We need the link between the two pivots of a robotic index finger. Measure from the lower pivot's axis: x along it, z toward the fingertip, -y to the palm side.

Lower pivot: the neighbour's tongue is 7.8 mm wide, radius 5, on a 5 x 18 dowel with two 695 bearings (5 x 13 x 4), outer faces 18 apart. Its spring, 10.7 across, sends a 0.7 mm leg 12 mm up at x 1.5, y 5.

Upper pivot, at z 53: the next link's fork has a 7.4 mm gap and cheeks of radius 6.5. Your link grips its 3 x 16 dowel and houses a spring round it, 8.6 across and 3.9 wide, whose 0.6 mm leg runs 10 mm back at x -1.6, y 4.

Both pivots turn 90°. The cord slides in a 2 mm tube at x -2.8, from y -5.7, z 8.7 to y -5, z 45. A screwed lid, 6.2 x 16, gives access at z 27.6; one 2 x 6 thread-forming screw in its middle holds it. The cord pulls up to 65 N. Make 10 a year.

The tube's way is a closed tunnel inside a slim link, so I have it sintered in PA12, then ream the bearing seats to 12.94 mm and the dowel's bore to 2.97 mm. The model draws these, and the holes for the spring legs, 0.5 mm under size, so that the reamer has nylon to cut. With only 0.02 mm, which is less than sintering scatters, a seat may come out too wide to ream. The legs' holes are drilled to 1.1 mm below and 1 mm above.

The lower end is a fork with an 8.4 mm gap and cheeks of 8 mm radius. Each bearing stands against a 0.8 mm shoulder. The upper end is a tongue 6.8 mm wide, 0.3 mm clear on each side. A 4.2 mm slot for the spring leaves two 1.3 mm walls on the dowel, which grip it over 1 mm each behind their lead-ins. They don't share the pull: the cord runs at x -2.8, and the grips' middles lie at x -2.6 and 2.6. The wall on the cord's side takes 65 x (2.8 + 2.6) / 5.2 = 67.5 N and sees 67.5 / (1 x 3) = 22.5 MPa, about half of what sintered PA12 bears, some 45 MPa.

At each end the back is cut square and the front at 45°, so two links meet flat when open and again after 90°.

The tunnel is 2.3 mm wide for the 2 mm tube and opens into a seat for the tube's flare at each pivot. Under the lid a 3 x 4 mm window reaches it: the powder is blown out there and the tube helped along. Between the pivots the link narrows to about 12 mm. The holes for the spring legs have funnels, because the legs go in unseen.

The model, in CadQuery:

```python
"""Index middle link."""

import math
import cadquery as cq


class Spring:
    def __init__(self, wire, r, turns, legs, room):
        self.wire, self.r, self.turns, self.legs, self.room = wire, r, turns, legs, room


class Pivot:
    def __init__(self, width, cheek, tongue, lever, cord, pin, bearing, spring):
        self.width, self.cheek, self.tongue, self.lever = width, cheek, tongue, lever
        self.cord, self.pin, self.bearing, self.spring = cord, pin, bearing, spring


GAP = 0.3  # between printed faces that pass each other
STRAIN, TIGHTEST = 0.01, 0.06  # a seat in nylon is reamed so much of its size under it, and no more than this
STOCK = 0.5  # a hole that is reamed or drilled after printing is drawn so much under its size
LEAD = 0.3  # lead-in chamfer
RETURN_SPRING = Spring(0.7, 5, 4, (12, 12), 4.2)
TIP_SPRING = Spring(0.6, 4, 5, (10, 10), 4.2)
COIL_GAP, COIL_PLAY = 0.05, 0.8  # between the turns, and from the wire's middle to the wall round it
LEG_PLAY, LEG_FUNNEL, LEG_FUNNEL_LONG = 0.4, 2.2, 2.5
LOWER = Pivot(18, 8, 5, 5.7, -2.8, 5, 13, RETURN_SPRING)
UPPER = Pivot(17, 6.5, 4.4, 5, -2.8, 3, 10, TIP_SPRING)
BEARING_WIDTH = 4  # 695 and 623
SHOULDER = 0.8  # behind each bearing
UNDERCUT, UNDERCUT_LONG = 0.2, 0.8  # a groove in front of the shoulder, where the reamer runs out
MOUTH_BACK = 3  # each mouth stands back from its link's slanted face
LINER_D = 2
LINER_BORE = 1
FLARE_R, FLARE_TURN, FLARE_BACK = 2.5, 45, 1.2  # the flare's inner round, its angle, and its throat behind the cord's corner
MOUTH_D, MOUTH_LONG = 3.8, 3.6  # the room before a flare
COVER_WIDTH = 6.2
COVER_SUNK = 1.2
COVER_LONG = 16
COVER_CORNER = 1.2
WINDOW, WINDOW_AT = (3, 4), (1.2, 4.6)  # under a long cover: the tunnel's powder is blown out here, and the liner is helped along
COVER_SCREW_LENGTH = 6
COVER_PILOT = 1.6
FAR = 60


def sin(degrees):
    return math.sin(math.radians(degrees))


def cos(degrees):
    return math.cos(math.radians(degrees))


def tight(d):
    """A seat as reamed: twice as tight as reamer and pin scatter, and within the strain that nylon bears."""
    return d - min(STRAIN * d, TIGHTEST)


def both_sides(x, z=0):
    """Two places on a hinge's axis at height z, x from the middle, with z pointing outward."""
    return [cq.Location((side * x, 0, z), (0, side * 90, 0)) for side in (-1, 1)]


def aimed(corner, toward):
    """A frame at a corner, with z pointing away from another."""
    return cq.Location(cq.Plane(corner, (1, 0, 0), corner - toward))


def outline(z, left, right, front, back, fullness):
    """Close points round a full, rounded outline at height z."""
    def bulge(v):
        return math.copysign(abs(v) ** (2 / fullness), v)

    return [cq.Vector((left + right + (right - left) * bulge(-sin(a / 4))) / 2, (front + back + (back - front) * bulge(cos(a / 4))) / 2, z) for a in range(1441)]


def section(fine, count=32):
    """The wire of an outline, through points at even steps round it."""
    run = [0]
    for a, b in zip(fine, fine[1:]):
        run.append(run[-1] + (b - a).Length)
    points, i = [], 0
    for k in range(count):
        s = run[-1] * k / count
        while run[i + 1] <= s:
            i += 1
        points.append(fine[i] + (fine[i + 1] - fine[i]) * ((s - run[i]) / (run[i + 1] - run[i])))
    return cq.Wire.assembleEdges([cq.Edge.makeSpline(points, periodic=True, parameters=list(range(count + 1)))])


def even(rows, count=14):
    """Rows at even steps, on curves that pass through the given ones and never overshoot them."""
    steps = [math.hypot(b[0] - a[0], max(abs(v - u) for u, v in zip(a[1:5], b[1:5]))) for a, b in zip(rows, rows[1:])]
    rates = [[(v - u) / h for u, v in zip(a, b)] for a, b, h in zip(rows, rows[1:], steps)]
    slopes = [rates[0], *([2 * p * q / (p + q) if p * q > 0 else 0 for p, q in zip(a, b)] for a, b in zip(rates, rates[1:])), rates[-1]]
    out = []
    for i in range(count):
        s, k = i * sum(steps) / (count - 1), 0
        while k < len(steps) - 1 and s > steps[k]:
            s, k = s - steps[k], k + 1
        t, h = s / steps[k], steps[k]
        out.append([(1 + 2 * t) * (1 - t) ** 2 * a + t * (1 - t) ** 2 * h * p + t * t * (3 - 2 * t) * b + t * t * (t - 1) * h * q for a, b, p, q in zip(rows[k], rows[k + 1], slopes[k], slopes[k + 1])])
    return out


def side_cut(corners, z=0):
    """A polygon of (y, z), drawn along the axis of a hinge at height z."""
    return cq.Workplane("YZ", origin=(0, 0, z)).polyline(corners).close().extrude(FAR, both=True)


def roller(radius, half, z=0):
    """A cylinder on the axis of a hinge at height z, half its length to each side."""
    return cq.Workplane("YZ", origin=(0, 0, z)).circle(radius).extrude(half, both=True)


def turned(at, profile):
    """A polygon of (radius, z), turned about z."""
    return cq.Workplane("XZ").polyline(profile).close().revolve(360, (0, 0, 0), (0, 1, 0)).val().moved(at)


def bore(at, d, depth, lead=0):
    """A hole down from at, with a lead-in."""
    mouth = [(d / 2 + lead, 0)] + [(d / 2, -lead)] * bool(lead)
    return turned(at, [(0, 0), *mouth, (d / 2, -depth), (0, -depth)])


def reamed_bore(at, d, depth):
    """With its stock left in, the lead-in reaches as much deeper."""
    return bore(at, d - STOCK, depth, LEAD + STOCK / 2)


def flare_seat(throat):
    """The seat of a liner's flare."""
    centre, outer = LINER_BORE / 2 + FLARE_R, FLARE_R - (LINER_D - LINER_BORE) / 2
    middle, rim = ((centre - outer * cos(turn), outer * sin(turn)) for turn in (FLARE_TURN / 2, FLARE_TURN))
    return (
        cq.Workplane("XZ")
        .moveTo(0, 0)
        .lineTo(LINER_D / 2, 0)
        .threePointArc(middle, rim)
        .lineTo(MOUTH_D / 2, rim[1])
        .lineTo(MOUTH_D / 2, FLARE_BACK + MOUTH_LONG)
        .lineTo(0, FLARE_BACK + MOUTH_LONG)
        .close()
        .revolve(360, (0, 0, 0), (0, 1, 0))
        .val()
        .moved(throat)
    )


def leg_hole(s, side, z=0, mouth=2.5):
    """With a funnel that starts where the leg meets the nylon, and room for the drill before it. Side 1 is in the link beyond the hinge, -1 in the one before."""
    at = cq.Location((side * s.turns * (s.wire + COIL_GAP) / 2, s.r, z), (90 + 90 * side, 0, 0))
    d, deep = s.wire + LEG_PLAY, s.legs[side > 0] + 0.8
    r, room, funnel = (d - STOCK) / 2, (d + GAP) / 2, LEG_FUNNEL / 2
    return turned(at, [(0, s.r), (room, s.r), (room, 0), (funnel, 0), (funnel, -mouth), (r, -mouth - LEG_FUNNEL_LONG), (r, -deep), (0, -deep - 0.6 * r)])


def fork_half(p):
    return p.width / 2 - BEARING_WIDTH - SHOULDER


def fork(link, p):
    """The near end of a link: two round cheeks with bearing seats. Its flat back stops it open, its slanted front shut."""
    inner = fork_half(p)
    cheek = cq.Workplane("YZ", origin=(inner, 0, 0)).circle(p.cheek).extrude(p.width / 2 - inner).faces(">X").edges().fillet(0.8)
    link = (
        link.cut(side_cut([(FAR, 0), (0, 0), (-FAR, FAR), (-FAR, -FAR), (FAR, -FAR)]))
        .union(cheek)
        .union(cheek.mirror("YZ"))
        .cut(roller(max(p.tongue + GAP, p.spring.r + COIL_PLAY), inner))
    )
    for seat in both_sides(p.width / 2):
        link = (
            link.cut(reamed_bore(seat, tight(p.bearing), BEARING_WIDTH))
            .cut(bore(seat * cq.Location((0, 0, UNDERCUT_LONG - BEARING_WIDTH)), p.bearing + 2 * UNDERCUT, UNDERCUT_LONG))
            .cut(bore(seat, p.bearing - 2 * SHOULDER, BEARING_WIDTH + SHOULDER))
        )
    return link.cut(leg_hole(p.spring, 1))


def tongue(link, p, z):
    """The far end of a link: a slotted tongue that grips the dowel and holds the spring."""
    half, s = fork_half(p) - GAP, p.spring
    low = p.cheek * 0.55
    beside = (
        cq.Workplane("YZ", origin=(half, 0, z))
        .circle(p.cheek + GAP)
        .extrude(FAR - half)
        .union(cq.Workplane("XY", origin=(half, 0, z - low)).box(FAR - half, FAR, FAR + low, centered=False))
    )
    link = (
        link.cut(side_cut([(FAR, 0), (0, 0), (-FAR, -FAR), (-FAR, FAR), (FAR, FAR)], z))
        .cut(beside)
        .cut(beside.mirror("YZ"))
        .union(roller(p.tongue, half, z))
        .cut(roller(s.r + COIL_PLAY, s.room / 2, z))
    )
    for mouth in both_sides(half, z):
        link = link.cut(reamed_bore(mouth, tight(p.pin), half))
    return link.cut(leg_hole(s, -1, z))


def cord_way(link, near, far, z):
    """A link's tunnel with the seats of its liner's flares; the cover's recess, and a window from it to the tunnel."""
    top = cq.Vector(far.cord, -far.lever, z - far.lever - MOUTH_BACK)
    bottom = cq.Vector(near.cord, -near.lever, near.lever + MOUTH_BACK)
    way = top - bottom
    tunnel = cq.Workplane(cq.Plane(bottom, (1, 0, 0), way)).circle((LINER_D + GAP) / 2).extrude(way.Length)
    link = link.cut(tunnel)
    for corner, toward in ((top, bottom), (bottom, top)):
        link = link.cut(flare_seat(aimed(corner, toward) * cq.Location((0, 0, -FLARE_BACK))))

    # the floor of the cover's recess
    floor = cq.Workplane("XZ", origin=(0, -8.7 + COVER_SUNK, z * 0.52))
    recess = floor.rect(COVER_WIDTH + GAP, COVER_LONG + GAP).extrude(4).edges("|Y").fillet(COVER_CORNER)
    pilot = floor.circle(COVER_PILOT / 2).extrude(-COVER_SCREW_LENGTH)

    start = cq.Vector(math.copysign(WINDOW_AT[0], near.cord), -8.7 + COVER_SUNK, z * 0.52 + WINDOW_AT[1])
    along = way.normalized()
    reach = bottom + along * (start - bottom).dot(along) - start
    window = cq.Solid.extrudeLinear(cq.Workplane("XZ", origin=start.toTuple()).rect(*WINDOW).val(), [], reach)
    return link.cut(recess).cut(pilot).cut(window)


z = 53  # from pivot to pivot
rows = [(-1, 8.6, -7.7, 8.4, 4), (5, 8.3, -8.6, 8.3, 3.8), (z * 0.38, 6.4, -8.9, 7.8, 3.3), (z * 0.6, 5.9, -8.5, 7.3, 3.3), (z - 7, 6.5, -7.9, 6.9, 3.4), (z + 1, 6.8, -7.4, 6.8, 3.4)]
sections = [section(outline(*row)) for row in even([(high, -half, half, front, back, n) for high, half, front, back, n in rows])]
link = cq.Workplane(obj=cq.Solid.makeLoft(sections))
link = fork(link, LOWER)
link = tongue(link, UPPER, z)
link = cord_way(link, LOWER, UPPER, z)

result = link
```
